We need a link between a leg's gear and the extension spring that throws the leg, ten a year, for a robot that leaps from water.

Heights are from the deck. The gear's floor lies from 2.7 to 3.5 mm up and has a 1.3 mm hole, 5.4 mm from the gear's axis. Round the floor, from 6.5 to 7.5 mm radius, stands a ring of teeth up to 4.8 mm. The link must pass over them, and under the floor the leg's arm comes within 0.9 mm of the hole's centre; on the side toward the spring there is free space down to the deck. The spring's end loop is 2.2 mm inside and should pull at 3.1 mm up, level with the middle of the floor. Its centre line begins about 12 mm from the hole. Its far end is held 0.7 mm up; when wound, that is 44 mm from the hole, and the line of pull passes 4 mm from the gear's axis.

The pull reaches 9.8 N, and the link turns about 90 degrees in its hole at each leap.

The pull is level with the gear's floor, but the link has to climb over teeth 4.8 mm high. That makes it a bracket, loaded in bending. Its back runs 6.2 mm up, which leaves 1.0 mm over the teeth while the link lies level, and puts it 3.1 mm above the line of pull. In 0.8 mm wire, 9.8 × 3.1 / 0.050 gives about 610 MPa. Soft wire would straighten, so I use stainless spring wire, which bears it and also stands the water.

The link is 12 mm long between its hooks' centre lines. Both ends are the same: a leg leaning 20 degrees, then a hook of 1.2 mm radius. The pull draws each hook to its apex, which holds the back up off the teeth. But the pull falls 2.4 mm in 44 mm, so the wound link dips about 3 degrees toward the spring. It crosses the far teeth up to 10 mm from its hole, where the dip takes about 0.5 mm of the gap. A back 5.8 mm up would keep only about 0.1 mm there, too little for bent wire; at 6.2 mm it keeps about 0.5 mm. The wire has room to turn in the 1.3 mm hole, and it passes easily through the spring's loop. Under the floor it clears the leg's arm by about 0.5 mm.

All four bends lie in one plane. Green paint finishes it.

The model, in build123d:

```python
"""Spring tie. Its first hook turns in the crown gear, about z."""

import math
from build123d import *

def toward(start, length, angle):
    """The point at a distance from start, at an angle from the first axis to the second."""
    return (start[0] + length * math.cos(math.radians(angle)), start[1] + length * math.sin(math.radians(angle)))


ARM_Z = 0.2
ARM_T = 2.5
FLOOR_Z, FLOOR_T = ARM_Z + ARM_T, 0.8
TIE_WIRE, TIE_BEND, TIE_L, TIE_FOOT, TIE_Z = 0.8, 1.2, 12, 0.4, 6.2  # the back's height leaves 0.5 over the far teeth when the wound tie dips
TIE_SLANT, TIE_APEX = 20, FLOOR_Z + FLOOR_T / 2  # the pull draws each hook to its apex, which lifts the tie off the teeth
TIE_RISE = TIE_Z - TIE_BEND - TIE_APEX
TIE_RUN = TIE_RISE * math.tan(math.radians(TIE_SLANT))

low, knee = TIE_APEX - TIE_BEND, 180 - TIE_SLANT
hook, bend = (TIE_BEND, TIE_APEX), (TIE_BEND + TIE_RUN, TIE_APEX + TIE_RISE)
with BuildPart() as tie:
    with BuildLine(Plane.XZ) as half:
        Line((TIE_BEND + TIE_FOOT, low), (TIE_BEND, low))
        CenterArc(hook, TIE_BEND, 270, knee - 270)
        Line(toward(hook, TIE_BEND, knee), toward(bend, TIE_BEND, knee))
        CenterArc(bend, TIE_BEND, knee, 90 - knee)
        Line((bend[0], TIE_Z), (TIE_L / 2, TIE_Z))
    with BuildSketch(Plane((TIE_BEND + TIE_FOOT, 0, low), z_dir=(-1, 0, 0))):
        Circle(TIE_WIRE / 2)
    sweep(path=half.wire())
    mirror(about=Plane.YZ.offset(TIE_L / 2))

result = tie.part
```
